We need the rear wall of a bench machine's cabinet, 40 a year. The cabinet is 476 square and 267 high, and is lowered over the finished chassis. Datum: middle of the wall's lower outer edge.

The side walls end 26.7 short of the sharp corners. Upright corners and top shoulders are bevelled 26 × 26 at 45 degrees, and this part closes both rear corners. A foam gasket under the top edge lies 28.5 to 34.5 in from the outer face.

A service panel lies against the inside. Its M4 nuts are at x ±200, z 30 and 160, and at x ±120, z 204. Pipes and fittings stick out of it to the rear, up to 187 each side and 185 high; they are there before the cabinet comes down. The opened cover, a little over 2 kg, rests on the top edge. The outside is visible, gets wiped and sees splashes of dilute ammonia.

The pipes are already in place when the cabinet comes down, so the opening must run out through the lower edge. I make it 384 wide and 187 high, which clears the fittings by 5 a side and 2 above. There is no flange along the bottom, as it would cross the pipes' path.

Polished 304 sheet, 1.5 thick, stands the splashes and welds to the side walls. Laser and press brake give wall, 45 degree shoulder and a 9 wide rim that presses on the gasket. Both corner strips are folded from the same sheet, each with its triangular facet at the top, so a corner has one upright weld instead of two. The upright weld edges stand 0.7 back so that the inner edges meet.

Six holes of 5 take the M4 screws with room to align. The panel is too large to tumble, so its outer edges are broken 0.3 by brush.

The model, in build123d:

```python
"""Rear panel."""

from math import atan2, cos, degrees, radians, sin, sqrt, tan
from build123d import *

BACK = (0, 1, 0)
WIDTH, HEIGHT, BEVEL = 476, 267, 26
HALF = WIDTH / 2
SHEET, BEND_R = 1.5, 1.5
EDGE_BREAK = 0.3  # on cut edges of sheet that is too large to tumble
RIM, SILL = 9, 18  # flanges at the top and the bottom
SEAM = 0.7  # a welded edge stands back so far from the corner, so that the inner edges meet
FACET_SEAM, FACET_TIP = 0.3, 2
SILL_HOLES, SILL_HOLE_IN = (-170, 0, 170), 11.5
REAR_WINDOW = (384, 187)
WINDOW_SCREWS = [(x, z) for x in (-200, 200) for z in (30, 160)] + [(x, 204) for x in (-120, 120)]
METRIC = {2: (0.4, 2.4, 3.8, 1.5, 4, 1.6), 3: (0.5, 3.4, 5.5, 2.5, 5.5, 2.4), 4: (0.7, 4.5, 7, 3, 7, 3.2), 5: (0.8, 5.5, 8.5, 4, 8, 4.7),
          6: (1, 6.6, 10, 5, 10, 5.2), 8: (1.25, 9, 13, 6, 13, 6.8)}
CLINCH = {3: (4.2, 6.3, 1.5), 4: (5.4, 7.9, 2), 8: (10.5, 12.7, 5.5)}  # hole, body, height
STANDING = (Align.CENTER, Align.CENTER, Align.MIN)
CUT = Mode.SUBTRACT


def polar(r, angle):
    return r * cos(radians(angle)), r * sin(radians(angle))


def facing(at, way):
    """The place whose z axis points that way."""
    return Location(Plane(at, z_dir=way))


def disc(d, z0, z1, at=((0, 0),), mode=Mode.ADD):
    with Locations(*[(x, y, z0) for x, y in at]):
        Cylinder(d / 2, z1 - z0, align=STANDING, mode=mode)


def bore(d, z0, z1, at=((0, 0),)):
    disc(d, z0, z1, at, CUT)


def block(x0, x1, y0, y1, z0, z1, mode=Mode.ADD):
    with Locations((x0, y0, z0)):
        Box(x1 - x0, y1 - y0, z1 - z0, align=Align.MIN, mode=mode)


def peg(d, length, way, *starts, mode=Mode.ADD):
    with Locations(*[facing(start, way) for start in starts]):
        Cylinder(d / 2, length, align=STANDING, mode=mode)


def drill(d, depth, way, *starts):
    peg(d, depth, way, *starts, mode=CUT)


def pad(w, h, r, z0, z1, at=((0, 0),), mode=Mode.ADD, plane=Plane.XY):
    """A prism with round corners; an obround if r is half of its narrow side."""
    with BuildSketch(plane.offset(z0)) as outline:
        with Locations(*at):
            if 2 * r < min(w, h):
                RectangleRounded(w, h, r)
            else:
                SlotOverall(max(w, h), min(w, h), rotation=0 if w > h else 90)
    extrude(outline.sketch, z1 - z0, mode=mode)


def prism(corners, z0, z1, plane=Plane.XY, mode=Mode.ADD):
    with BuildSketch(plane.offset(z0)) as outline:
        Polygon(*corners, align=None)
    extrude(outline.sketch, z1 - z0, dir=plane.z_dir, mode=mode)


def setback(angle):
    """From the corner of a bend's outer faces to where its radius begins."""
    return (BEND_R + SHEET) * tan(radians(angle / 2))


def folded(corners, z0, z1, plane):
    """Bent sheet whose outer face runs through the corners, turning right at each."""
    outer = [Vector(*corner) for corner in corners]
    normals = [(b - a).normalized().rotate(Axis.Z, -90) for a, b in zip(outer, outer[1:])]
    inner = [p + (m + n) * (SHEET / (1 + m.dot(n))) for p, m, n in zip(outer, normals[:1] + normals, normals + normals[-1:])]
    with BuildSketch(plane.offset(z0)) as section:
        Polygon(*inner, *outer[::-1], align=None)
        for line, radius in ((outer, BEND_R + SHEET), (inner, BEND_R)):
            fillet([section.vertices().sort_by_distance(p)[0] for p in line[1:-1]], radius)
    extrude(section.sketch, z1 - z0, dir=plane.z_dir)


def deburred(blank, *holes):
    """The panel with its edges broken on the outside: round its outline, and at the holes of those diameters."""
    with BuildPart() as panel:
        add(blank)
        borders = {face: face.outer_wire().edges() for face in panel.faces()}
        skin = [panel.faces().filter_by_position(Axis.Y, -0.1, 0.1).sort_by(SortBy.AREA)[-1]]
        for face in skin:  # on round the bends
            for edge in borders[face]:
                skin += [other for other, border in borders.items()
                         if edge in border and other not in skin and other.normal_at(edge @ 0.5).get_angle(face.normal_at(edge @ 0.5)) < 1]
        edges = [edge for face in skin for edge in borders[face]]
        outline = ShapeList(edge for edge in edges if edges.count(edge) == 1 and edge.length > RIM)
        rims = [edge for edge in skin[0].edges() if edge.is_closed and round(2 * edge.radius, 2) in holes]
        if rounds := outline.filter_by(GeomType.CIRCLE) + rims:
            chamfer(rounds, EDGE_BREAK)  # runs on along the sides of windows and slots
        for face in skin:
            for edge in outline.filter_by(GeomType.LINE):
                if edge in borders[face] and panel.part.is_inside(edge.center(), 0.01):
                    with Locations(Plane(edge.center(), x_dir=face.normal_at(edge.center()), z_dir=edge.tangent_at())):
                        Box(EDGE_BREAK * sqrt(2), EDGE_BREAK * sqrt(2), edge.length, rotation=(0, 0, 45), mode=CUT)
    return panel.part


def wall_section(sill):
    return [(SILL, 0)] * sill + [(0, 0), (0, HEIGHT - BEVEL), (BEVEL, HEIGHT), (BEVEL + RIM, HEIGHT)]


def wall(half_width, sill=True, gap=0):
    """Wall, shoulder and mitred rim."""
    folded(wall_section(sill), -half_width, half_width, Plane.YZ)
    start, end, below = BEVEL + setback(45), BEVEL + RIM, setback(45) / sqrt(2)
    top_bend = [(BEVEL - below + y, HEIGHT - below + z) for y, z in ((-2, 2), (2, -2), (RIM, -2), (RIM, 2))]
    for side in (-1, 1):
        prism([(side * (HALF - start - gap), start), (side * (HALF - end - gap), end), (side * HALF, end), (side * HALF, start)], HEIGHT - 3, HEIGHT, mode=CUT)
        if gap:
            prism(top_bend, *sorted((side * (HALF - start - gap), side * HALF)), Plane.YZ, CUT)
    if sill:
        bore(CLINCH[4][0], 0, SHEET, [(x, SILL_HOLE_IN) for x in SILL_HOLES])


def corner_strips(sill=True):
    """Both upright corners, each with its triangular facet folded in at the top."""
    edge, strip, slant, knee = HALF - BEVEL, BEVEL * sqrt(2), BEVEL * sqrt(1.5), HEIGHT - BEVEL
    lean = degrees(atan2(1, sqrt(2)))
    with BuildPart(mode=Mode.PRIVATE) as corner:
        folded([(HALF - SEAM / sqrt(2), BEVEL - SEAM / sqrt(2)), (edge, 0), (edge - 5, 0)], 0, knee - setback(45), Plane.XY)
        if sill:  # a relief parts this bend from the sill's
            with Locations(Pos(edge, 0) * Rot(0, 0, 45)):
                block(-RIM, setback(45), -RIM, RIM, 0, setback(90), CUT)
        middle = Vector(HALF - BEVEL / 2, BEVEL / 2, knee)
        across = Plane(middle, x_dir=(-1, 1, 0), z_dir=(1, 1, 0))
        folded([(0, -5), (0, 0), polar(slant - FACET_TIP, 90 - lean)], setback(45) - strip / 2, strip / 2 - SEAM, across)
        facet = Plane(middle, x_dir=(1, 1, 0), z_dir=(1, -1, 1))
        root, tip = setback(lean), slant - 2 * FACET_SEAM
        for side in (-1, 1):
            prism([(side * (tip - root) / sqrt(3), root), (0, tip), (side * strip, tip), (side * strip, root)], -2, 1, facet, CUT)
    add(corner.part)
    add(corner.part.mirror(Plane.YZ))


def rear_blank():
    with BuildPart() as panel:
        wall(HALF - BEVEL - setback(45), sill=False)
        corner_strips(sill=False)
        pad(REAR_WINDOW[0], 2 * REAR_WINDOW[1], 6, -SHEET, 0, mode=CUT, plane=Plane.XZ)
        drill(METRIC[4][1] + 0.5, SHEET, BACK, *[(x, 0, z) for x, z in WINDOW_SCREWS])
    return panel.part


result = deburred(rear_blank())
```
